- Keeps grease in the gear room of a robot joint, away from the motor next to it.
- Fills the ring-shaped opening between a fixed bore of 76 and a turning carrier rim of 57.
- Rests on the ring gear's rear face, z 24.5. The fixed bore goes on to z 26.2, with a 0.5 lead-in at its mouth. Two keyways, 2 wide and 1 deep, run along this bore and out at the mouth.
- The carrier's rim ends at z 27.5 and turns at up to 180 rpm. Behind it, at z 28, a rotor spins at 1,800 rpm.
- The grease is NLGI 2, 4 g in all. No pressure, no load.
- Has to come out again when gears are repaired.
- 1,500 a year.

A rubbing seal would add drag to a joint that a leg must push back, so a narrow gap does the work. Stiff grease under no pressure won't creep far through it.

The bore is 57.4, a gap of 0.2 round the carrier's rim. A collar 1 thick stretches that gap to 2.6 along the axis. It ends at z 27.1, which is 0.9 short of the rotor.

The flat part is 1.2 thick and ends at z 25.7, just where the bore's lead-in begins. Its outside is 75.94, leaving 0.06 for flange sealant. The sealant closes the joint, fills both keyways beside the cover and lets go for a repair. It has to be a silicone one: an anaerobic sealant stays wet in a gap 1 deep.

With no load, 6061-T6 is enough. The ring is turned from tube, parted off and faced.

CAD program (build123d, mm):

```python
"""Gear cover. Shuts the gears' room between the fixed bore and the carrier's rim"""

from math import hypot
from build123d import *

EDGE = 0.3
BOND = 0.06
OUTPUT_BEARING = (50, 66, 8)
WASHER = (8, 14, 0.3)
Z_BEARING = 2.2
Z_BEARING_END = Z_BEARING + OUTPUT_BEARING[2]
SEAT_LIP_T = 1.6
PLANET_W, PLANET_FLOAT = 12, 0.1
RING_D = 76
Z_RING = Z_BEARING_END + SEAT_LIP_T
Z_PLATE = Z_RING + PLANET_W + PLANET_FLOAT + 2 * WASHER[2]
GEAR_COVER_T, GEAR_COLLAR_T, GEAR_COLLAR_L, GREASE_GAP = 1.2, 1, 2.6, 0.2  # the narrow gap round the carrier's rim keeps the grease in the gears' room
PLATE_D = 57


def broken(profile):
    """The corners (r, z) of a turned profile; a third number chamfers that corner."""
    points = []
    for before, (r, z, *size), after in zip(profile[-1:] + profile, profile, profile[1:] + profile[:1]):
        if not size:
            points.append((r, z))
            continue
        for other in (before, after):
            share = size[0] / hypot(other[0] - r, other[1] - z)
            points.append((r + (other[0] - r) * share, z + (other[1] - z) * share))
    return points


def half_section(profile):
    with BuildSketch(Plane.XZ) as section:
        Polygon(*broken(profile), align=None)
    return section.sketch


GEAR_COLLAR_R = PLATE_D / 2 + GREASE_GAP
GEAR_COVER_PROFILE = [
    (GEAR_COLLAR_R, Z_PLATE, EDGE), ((RING_D - BOND) / 2, Z_PLATE, EDGE), ((RING_D - BOND) / 2, Z_PLATE + GEAR_COVER_T), (GEAR_COLLAR_R + GEAR_COLLAR_T, Z_PLATE + GEAR_COVER_T),
    (GEAR_COLLAR_R + GEAR_COLLAR_T, Z_PLATE + GEAR_COLLAR_L), (GEAR_COLLAR_R, Z_PLATE + GEAR_COLLAR_L)]

with BuildPart() as cover:
    revolve(half_section(GEAR_COVER_PROFILE))

result = cover.part
```
